This is the left side cover of a pallet robot, 200 a year. It closes the flank and both corners between a bumper that ends 78 mm above the floor and a top cover that starts at 305.5, flush with that cover's outline of 1,180 × 750 mm with 95 mm corners. It meets a rear panel 262 mm and a front door 185 mm from the centreline. Steel supports with M4 threads stand 371 mm out along the flank and 586 mm fore and aft of the middle, above and below the height of a laser scanner. That scanner looks out at 185 mm, from the front seam round the corner and back to 220 mm behind the middle, and no hand may get in. A 36 mm stop button on its own bracket must pass at mid-length, 255 high, without touching; a 22 mm power button is mounted 205 behind it.

The cover curves in one direction only, so it needs no mould with a cavity. A flat ABS sheet, about 1,394 × 225 × 4 mm, is cut with all its openings and then bent hot over a form at the two corners. The 4 mm fill the space between the supports and the outline.

The scanner's slot is 20 mm high, enough for the beam and too narrow for a hand. Fingers still reach in, by up to 120 mm. A steel guard on the chassis, 28 mm inside the outline, stands between them and the drive wheel, but it is only 160 mm long: through the 25 mm between each of its ends and the stop button's bracket, a bent finger can still touch the tyre. The guard must be carried on to the bracket at both ends, with its front end set slightly inward to stay out of the scanner's view. The slot runs out through the front edge, so ahead of −220 the cover is two separate bands, 95 and 110 mm high. Each band therefore has its own screws along the flank and at the front seam. In all, 16 M4 screws in 5.5 mm holes hold the cover.

The stop button passes through a 40 mm hole with 2 mm of room all round, so a blow on the button does not load the plastic. The power button clamps in a 22.3 mm hole. At the seams 0.5 mm is left on this side.

The part in build123d (millimetres):

```python
"""Left shell."""

from build123d import *

WIDTH, LENGTH, CORNER = 750, 1180, 95
SHELL_Z, SHELL_TOP, SHELL_T = 80, 305, 4
REAR_SEAM, SEAM_GAP = 262, 1
FRONT_SEAM = 185
STOP_Y, POWER_Y, BUTTON_Z, BUTTON_HOLE, STOP_HEAD, COLLAR = 0, -205, 255, 22.3, 36, 29
RESET_Y, KEY_Y, INLET_Y, BUTTON_ROOM = -60, 60, -205, 4  # the first three are on the right side; the last is added to a button's diameter on both
HATCH_Y, HATCH_Z, HATCH_W, HATCH_H, HATCH_R, HATCH_HOLES = -315, 225, 130, 110, 6, 80  # over the fuses on the right side
SCAN_Z = 185
SCAN_SLOT = 20
SCAN_R = 8
SCAN_FROM_Y = -220
SPEAKER_Y, SPEAKER_Z, SPEAKER_HOLES, GRILLE, GRILLE_SLOT, GRILLE_PITCH = 320, 250, 56, (24, 40, 46, 40, 24), 4.5, 9  # on the right side
POST_HOLES = 22
POST_SIDE_Y, POST_HOLE_Z = (-420, -140, 140, 420), (222, 287)
SHELL_TAB_Y = 200
TAB_HOLE_Z = (98, 148)
SEAM_HOLE_Z = (98, 287)
CLEAR = {3: 3.4, 4: 4.5, 5: 5.5, 6: 6.6, 8: 9, 10: 11, 12: 13.5}
SIDES = (-1, 1)
CORNERS = [(sx, sy) for sy in SIDES for sx in SIDES]
UP = (0, 0, 1)
AHEAD = (0, 1, 0)
BEHIND = (0, -1, 0)
UNDER = (Align.CENTER, Align.CENTER, Align.MAX)
CUT = Mode.SUBTRACT


def grid_of(w, h, centre=(0, 0)):
    return [(centre[0] + sx * w / 2, centre[1] + sy * h / 2) for sx, sy in CORNERS]


def at(x, y, z, way=UP, turn=0):
    """A place whose z points that way; on a wall its y points up."""
    right = (1, 0, 0) if way[2] else (-way[1], way[0], 0)
    return Location(Plane((x, y, z), right, way)) * Rot(0, 0, turn)


def across(side, x, y, z, turn=0):
    """A place on the left (-1) or right (1) side, facing outward."""
    return at(side * x, y, z, (side, 0, 0), turn)


def on(place, spots, z=0, flip=False):
    return [place * Pos(x, y, z) * Rot(180 * flip, 0, 0) for x, y in spots]


HATCH_SCREWS, HATCH_FRAME_SCREWS = (grid_of(HATCH_W + k * POST_HOLES, HATCH_HOLES) for k in SIDES)
HATCH, SPEAKER = across(1, WIDTH / 2, HATCH_Y, HATCH_Z), across(1, WIDTH / 2, SPEAKER_Y, SPEAKER_Z)
SPEAKER_SCREWS = grid_of(SPEAKER_HOLES, SPEAKER_HOLES)
SIDE_SCREWS = [(y + POST_HOLES / 2, z) for y in POST_SIDE_Y for z in POST_HOLE_Z] + [(SHELL_TAB_Y + POST_HOLES / 2, z) for z in TAB_HOLE_Z]
SHELL_LINE = [(REAR_SEAM + SEAM_GAP / 2, (SHELL_T - LENGTH) / 2), ((WIDTH - SHELL_T) / 2, (SHELL_T - LENGTH) / 2), ((WIDTH - SHELL_T) / 2, (LENGTH - SHELL_T) / 2), (FRONT_SEAM + SEAM_GAP / 2, (LENGTH - SHELL_T) / 2)]


def bore(places, d, depth):
    """Flat-bottomed holes that go down each place's z."""
    with Locations(*places):
        Cylinder(d / 2, depth, align=UNDER, mode=CUT)


def bent(plane, line, t, r):
    """The section of a strip of thickness t along a centre line, with inside radius r."""
    with BuildSketch(plane) as sketch:
        with BuildLine():
            FilletPolyline(*line, radius=r + t / 2)
        trace(line_width=t)
    return sketch.sketch


def shell_screws(side):
    found = [across(side, WIDTH / 2, y, z) for y, z in SIDE_SCREWS]
    found += [at(side * (REAR_SEAM + POST_HOLES / 2), -LENGTH / 2, z, BEHIND) for z in SEAM_HOLE_Z]
    return found + [at(side * (FRONT_SEAM + POST_HOLES / 2), LENGTH / 2, z, AHEAD) for z in TAB_HOLE_Z + POST_HOLE_Z]


def shell_holes(side):
    """Round holes of a side shell: place and diameter. The buttons on the stop brackets pass through it without touching."""
    buttons = [(POWER_Y, BUTTON_HOLE)] if side < 0 else [(RESET_Y, COLLAR + BUTTON_ROOM), (KEY_Y, COLLAR + BUTTON_ROOM), (INLET_Y, BUTTON_HOLE)]
    found = [(place, CLEAR[5]) for place in shell_screws(side)]
    found += [(across(side, WIDTH / 2, y, BUTTON_Z), d) for y, d in [(STOP_Y, STOP_HEAD + BUTTON_ROOM), *buttons]]
    if side > 0:
        found += [(place, CLEAR[5]) for place in on(HATCH, HATCH_FRAME_SCREWS)] + [(place, CLEAR[4]) for place in on(SPEAKER, SPEAKER_SCREWS)]
    return found


def shell_windows(side):
    """The right shell's hatch and speaker grille: place, width, height and corner radius"""
    grille = [(SPEAKER * Pos(0, GRILLE_PITCH * (k - len(GRILLE) // 2)), length, GRILLE_SLOT, 2) for k, length in enumerate(GRILLE)]
    return [(HATCH, HATCH_W, HATCH_H, HATCH_R), *grille] if side > 0 else []


side = -1

with BuildPart() as part:
    extrude(bent(Plane.XY.offset(SHELL_Z), [(side * x, y) for x, y in SHELL_LINE], SHELL_T, CORNER - SHELL_T), SHELL_TOP - SHELL_Z, dir=UP)
    with BuildSketch(Plane(across(side, WIDTH / 2, SCAN_FROM_Y + LENGTH / 2, SCAN_Z))):
        RectangleRounded(LENGTH, SCAN_SLOT, SCAN_R)
    extrude(amount=-WIDTH / 2, mode=CUT)
    for place, d in shell_holes(side):
        bore([place], d, SHELL_T + 1)
    for place, *size in shell_windows(side):
        with BuildSketch(Plane(place)):
            RectangleRounded(*size)
        extrude(amount=-SHELL_T, mode=CUT)

result = part.part
```
